- Holds the upstream bearing of a turbine in a water pipe, straightens the flow and forms the tube round the blades.
- Datum: the body's stop shoulder, distances downstream along the axis.
- Body: 46 mm bore from 0 onward, 44 mm mouth upstream. The piece is held by a light press and pushed out again through the mouth.
- Rotor: 40.8 mm across, blades from 21.5 to 37.5, hub nose at 20.
- Shaft: 1 mm journal from 13.5 to 17.5, then 2 mm. Its end meets a 1.2 mm ceramic ball whose face is at 13.3.
- Next sleeve: butts at 40.5. Three lugs at 120° reach 2 mm upstream from there, 5 mm wide at the root and 3 at the tip.
- 10 to 200 L/min, 820 rpm, water to 70 °C. Thrust under 1 N in back flow; in a rising pipe at low flow, the rotor's wet weight of 0.075 N.
- Quantity: 5,000 a year.

Acetal runs well against a steel journal in water, and one injection moulding can join sleeve, vanes and bearing. It parts at the vanes' rear edge, 17.5 mm from the shoulder, and drafts 0.75° both ways.

Three vanes, 16.5 mm long, taper from 2 to 1.2 mm with the thin edge upstream. They reduce swirl and carry a 6.5 mm boss. Its blind cup gives the journal a 1.2 mm hole, and the ball is pressed into a 1.1 mm seat at the bottom.

The sleeve is 45.8 mm outside, clear of the bore. Only three ribs touch, on a 46.3 mm circle. They lie between the vanes, where the wall can give. Inside, the blades have 0.65 to 0.86 mm of tip gap, or about 0.5 beside a pressed rib. The front flares to 43 mm, which leaves a 0.5 mm ledge in the mouth to push on. The lugs' slots have 0.3 mm of play.

The part in OpenSCAD (millimetres):

```openscad
/*
Front support: z = 0 at its parting plane, 17.5 mm downstream of the body's shoulder, and +z points upstream.

SHOULDER_Z, JOINT_Z, ROTOR_Z and FRONT_Z are counted from the body's mid length instead.
*/

$fn = 96;

LENGTH = 75;
MOUTH_D = 44;
SEAT_D = 46;
SHOULDER_Z = 27.5;
JOINT_Z = -13;
ROTOR_Z = -2;
SHAFT_L = 32;
FRONT_Z = 10;
// the flare leaves a ledge in the mouth, to push the supports out by
THROAT_D = 42;
FLARE_D = 43;
FLARE_L = 7.5;
SEAM = 0.4;
// clear of the seat, with a flat for the gate's stub
SLEEVE_D = 45.8;
SLEEVE_CHAMFER = 0.2;
DRAFT = 0.75;
GATE_FLAT = 0.3;
// ribs between the vanes, where the sleeve gives, are a light press in the seat
PRESS = 0.3;
RIB_R = 0.8;
RIB_L = 8;
RIB_LEAD = 2;
VANES = 3;
VANE_L = 16.5;
VANE_T = 2;
VANE_EDGE = 1.2;
BOSS_D = 6.5;
BOSS_GAP = 21;
NOSE_L = 8;
CUP_D = 1.2;
CUP_LEAD = 0.3;
END_PLAY = 0.4;
// clears the shaft behind its journal
CUP_MOUTH_D = 3;
CUP_MOUTH_L = 2.4;
CUP_DEPTH = (SHAFT_L + END_PLAY - BOSS_GAP) / 2;
// pressed into each cup's floor, it takes the thrust of the shaft's flat end
BALL_D = 1.2;
BALL_SEAT_D = 1.1;
BALL_Z = -CUP_DEPTH - BALL_D / 2;
// the next sleeve's tapered lugs, in line with the vanes, and the play of their slots here
KEY_W = 5;
KEY_TIP = 3;
KEY_L = 2;
KEY_PLAY = 0.3;

eps = 0.01;

// A support's inner radius, drafted from its parting plane.
function bore(z) = [THROAT_D / 2 + abs(z) * tan(DRAFT), z];

// A support's outer radius, drafted from its parting plane.
function skin(z, under = 0) = [SLEEVE_D / 2 - under - abs(z) * tan(DRAFT), z];

// The two points that replace a corner, each at a distance d along its edge.
function chamfer(before, corner, after, d) = [
    for (p = [before, after]) corner + d * (p - corner) / norm(p - corner)
];

// Point of a quadratic Bezier curve.
function bezier(a, b, c, t) = (1 - t) * (1 - t) * a + 2 * t * (1 - t) * b + t * t * c;

// Tapered arms from the axis, thin edge upstream: the vanes, or the keys in line with them.
// A cutter's arms also reach below their root.
module star(root, tip, height, reach, below = 0) {
    for (i = [0 : VANES - 1])
        rotate(i * 360 / VANES)
            rotate([90, 0, 90])
                linear_extrude(reach)
                    polygon([
                        [-root / 2, -below], [root / 2, -below], [root / 2, 0],
                        [tip / 2, height], [-tip / 2, height], [-root / 2, 0]
                    ]);
}

module rib() {
    end = RIB_L / 2 + RIB_LEAD;
    rotate_extrude()
        polygon([
            [0, -end], [RIB_R / 2, -end], [RIB_R, -RIB_L / 2],
            [RIB_R, RIB_L / 2], [RIB_R / 2, end], [0, end]
        ]);
}

// A support's wall, turned from its section, with the ribs that hold it and the flat for its gate.
module sleeve(wall) {
    difference() {
        union() {
            rotate_extrude($fn = 192)
                polygon(wall);
            for (i = [0 : VANES - 1])
                rotate(180 / VANES + i * 360 / VANES)
                    translate([(SEAT_D + PRESS) / 2 - RIB_R, 0, 0])
                        rib();
        }
        rotate([90, 0, 0])
            linear_extrude(SEAT_D, center = true)
                polygon([
                    for (z = [LENGTH / 2, 0, -LENGTH / 2]) skin(z, GATE_FLAT),
                    [SEAT_D, 0]
                ]);
    }
}

// A streamlined bearing boss from its flat face to its round tip.
module boss(face, tip) {
    steps = 24;
    rotate_extrude()
        polygon([
            [0, face],
            [BOSS_D / 2 - abs(face) * tan(2 * DRAFT), face],
            for (i = [0 : steps])
                bezier([BOSS_D / 2, 0], [0.45 * BOSS_D, tip], [0, tip], i / steps)
        ]);
}

// The hollow of a bearing, from the boss's face at z = 0 downward; its ball lies in a cone of 90 degrees.
module cup() {
    apex = BALL_Z - BALL_D / sqrt(2);
    rotate_extrude()
        polygon([
            [0, eps], [0, apex],
            [BALL_SEAT_D / 2, apex + BALL_SEAT_D / 2],
            [BALL_SEAT_D / 2, -CUP_DEPTH - CUP_LEAD],
            [CUP_D / 2, -CUP_DEPTH],
            [CUP_D / 2, -CUP_MOUTH_L - CUP_LEAD],
            [CUP_MOUTH_D / 2 - CUP_LEAD, CUP_LEAD - CUP_MOUTH_L],
            [CUP_MOUTH_D / 2, 0], [CUP_MOUTH_D / 2, eps]
        ]);
}

FRONT_CUP = ROTOR_Z + BOSS_GAP / 2 - FRONT_Z;

front = SHOULDER_Z - FRONT_Z;
back = JOINT_Z - FRONT_Z;
wall = [
    each chamfer(bore(0), bore(back), skin(back), SEAM),
    skin(back),
    skin(0),
    each chamfer(skin(0), skin(front), [FLARE_D / 2, front], SLEEVE_CHAMFER),
    [FLARE_D / 2, front],
    bore(front - FLARE_L),
    bore(0)
];

module support() {
    difference() {
        union() {
            difference() {
                sleeve(wall);
                translate([0, 0, back])
                    star(KEY_W + KEY_PLAY, KEY_TIP, KEY_L + KEY_PLAY, SEAT_D / 2, below = 1);
            }
            star(VANE_T, VANE_EDGE, VANE_L, MOUTH_D / 2);
            boss(FRONT_CUP, NOSE_L);
        }
        translate([0, 0, FRONT_CUP])
            rotate([180, 0, 0])
                cup();
    }
}

support();
```
